Two cast metal halves of an optical module meet along a seam on each side. The screws are up to 31 mm apart, and noise at about 13 GHz leaks from any slot longer than about 11 mm. We need a conductive seal for each seam: two per module, 200,000 a year.

The seal lies on the lower half in a space 0.45 mm deep, which the flat upper half closes. With x from the module's plug end and y from its centreline, the path runs from (10.4, 8.2) through (30, 8.2) and (31.2, 7) to (58.2, 7) mm, with bends of 1 mm radius. Up to the bends the space is a groove 0.75 mm wide; beyond them it is a ledge about 1.2 mm wide. Small screws close the halves, so the seal must yield easily.

A continuous conductive line leaves no slot long enough to radiate. Silicone filled with nickel and graphite conducts and still yields under small screws.

The section is a plain round cord of 0.6 mm diameter. In the 0.45 mm space it is squeezed by a quarter, enough to take up unevenness in the castings. Its area is 0.28 mm² against 0.34 mm² in the groove, so the rubber has somewhere to go and the halves still meet metal to metal.

The bead is transfer moulded to the finished path, with both bends in it, because a straight cord this thin would spring out of the bends during assembly. It is bonded to the lower half with a little of the same filled silicone, because a film of plain glue would insulate it from the casting. The same piece turned over serves the other side, so one mould makes both.

The model, in FreeCAD:

```python
"""Seam gasket."""

import math

import FreeCAD as App
import Part
from FreeCAD import Vector

WALL = 1
BEAD_D = 0.6
BEAD_PATH = [(10.4, 8.2), (30, 8.2), (31.2, 7), (58.2, 7)]


def bead_path():
    start, (x1, y1), (x2, y2), end = BEAD_PATH
    t = WALL * math.tan(math.radians(45 / 2))  # corner to tangent point, 45 degree bends
    d = t * math.sqrt(0.5)
    # middle of each bend, measured from its centre
    mx = WALL * math.sin(math.radians(45 / 2))
    my = WALL * math.cos(math.radians(45 / 2))

    p1 = Vector(*start, 0)
    p2 = Vector(x1 - t, y1, 0)
    m1 = Vector(x1 - t + mx, y1 - WALL + my, 0)
    p3 = Vector(x1 + d, y1 - d, 0)
    p4 = Vector(x2 - d, y2 + d, 0)
    m2 = Vector(x2 + t - mx, y2 + WALL - my, 0)
    p5 = Vector(x2 + t, y2, 0)
    p6 = Vector(*end, 0)
    return Part.Wire([
        Part.LineSegment(p1, p2).toShape(),
        Part.Arc(p2, m1, p3).toShape(),
        Part.LineSegment(p3, p4).toShape(),
        Part.Arc(p4, m2, p5).toShape(),
        Part.LineSegment(p5, p6).toShape(),
    ])


profile = Part.Wire(Part.makeCircle(BEAD_D / 2, Vector(*BEAD_PATH[0], 0), Vector(1, 0, 0)))
bead = bead_path().makePipeShell([profile], True, False)

result = bead
Part.show(result)
```
